Circuit boards ride through a 650 mm wide cabinet on two narrow belts, one under each edge. This rail guides one edge; 240 a year. It should stand out at least 20 mm at each end to meet the next machine. Datum is the board's underside, the rail's guiding face and the middle of its length. Only 5 mm of the board may be covered. The belt is 3 mm wide and 2.5 thick and runs round pulleys 24 mm across their flanges, on M5 screws at ±334, 12.5 below datum. Legs stand under the rail, their tops 30 below datum, with M3 threads at ±204 and ±268, 5 mm behind the guiding face. A clamp presses boards up to 4 mm thick from below with up to 94 N. Boards may arrive 2 mm out of line and must be led in at under 30°.

The section is the same all along: a wall, a ledge for the belt and a lip for the clamp to press against. That calls for an extrusion in 6063, sawn to 700 mm, which gives 25 mm beyond each wall. Milling 240 a year from bar would turn almost a third of the metal into chips, with long cuts on every piece.

The wall is 10 mm thick, so long M3 screws can pass down through it into the legs. The ledge holds the belt's top at datum. The lip reaches out 5 mm, is 2.5 mm thick and starts 4.5 mm up, above the thickest board. If a board only 50 mm long takes all 94 N at the lip's edge, the root sees 94 × 5 / 52 = 9 MPa.

Ledge and lip are cut back beyond ±318 for the pulleys. At each end the guiding face slants away by 3 mm over 9 mm, which is 18°.

The part in CadQuery (millimetres):

```python
"""Conveyor rail; z = 0 lies 85 below the board's underside, and the guiding face is y = 0."""

import cadquery as cq

RAIL_L, RAIL_T, RAIL_ZS, BELT_Z, BELT_T, BELT_YS, LEDGE = 700, 10, (55, 92), 85, 2.5, (0.3, 3.3), 318
EDGE = 5
LEAD_IN = 3
LEAD_IN_L = 9
LEAD_IN_Z = 82
PULLEY, PULLEY_X = 20, 334
PULLEY_Z = BELT_Z - BELT_T - PULLEY / 2
RAIL_SCREWS = (-268, -204, 204, 268)
LIP_T = 2.5
CLEAR = {2.5: 2.9, 3: 3.4, 4: 4.5, 5: 5.5, 6: 6.6, 8: 9}
CAP = {2.5: 4.5, 3: 5.5, 4: 7, 5: 8.5, 6: 10, 8: 13}
PM = (-1, 1)


def rail_section():
    low, top = RAIL_ZS
    ledge, mid = BELT_Z - BELT_T, (low + top) / 2
    return [(-RAIL_T, low), (0, low), (0, ledge - 4), (BELT_YS[1], ledge - 4), (BELT_YS[1], ledge), (0, ledge), (0, top - LIP_T), (EDGE, top - LIP_T), (EDGE, top), (-RAIL_T, top),
            (-RAIL_T, mid + 2), (2 - RAIL_T, mid + 2), (2 - RAIL_T, mid - 2), (-RAIL_T, mid - 2)]


SIDE_SLANT, LIP_SLANT = ((RAIL_L / 2 - LEAD_IN_L, 0), (RAIL_L / 2, -LEAD_IN)), ((LEDGE - LEAD_IN_L, EDGE), (LEDGE, 0.6))


def make_conveyor_rail():
    low, top = RAIL_ZS
    rail = cq.Workplane("YZ").polyline(rail_section()).close().extrude(RAIL_L / 2, both=True)

    # ledge and lip are cut back for the pulleys
    rail = rail.cut(
        cq.Workplane("XY", origin=(0, 5, low))
        .pushPoints([(s * (LEDGE + RAIL_L / 2) / 2, 0) for s in PM])
        .rect(RAIL_L / 2 - LEDGE, 10)
        .extrude(top - low)
    )
    for s in PM:
        for ((x0, y0), (x1, y1)), z in ((SIDE_SLANT, LEAD_IN_Z), (LIP_SLANT, top - LIP_T)):
            rail = rail.cut(
                cq.Workplane("XY", origin=(0, 0, z))
                .polyline([(s * x0, y0), (s * x1, y1), (s * x1, y0)])
                .close()
                .extrude(top - z)
            )

    rail = rail.cut(
        cq.Workplane("XZ")
        .pushPoints([(s * PULLEY_X, PULLEY_Z) for s in PM])
        .circle(5 / 2)
        .extrude(RAIL_T)
    )
    return (
        rail.copyWorkplane(cq.Workplane("XY", origin=(0, -RAIL_T / 2, top)))
        .pushPoints([(x, 0) for x in RAIL_SCREWS])
        .cboreHole(CLEAR[3], CAP[3] + 1, 4)
    )


result = make_conveyor_rail()
```
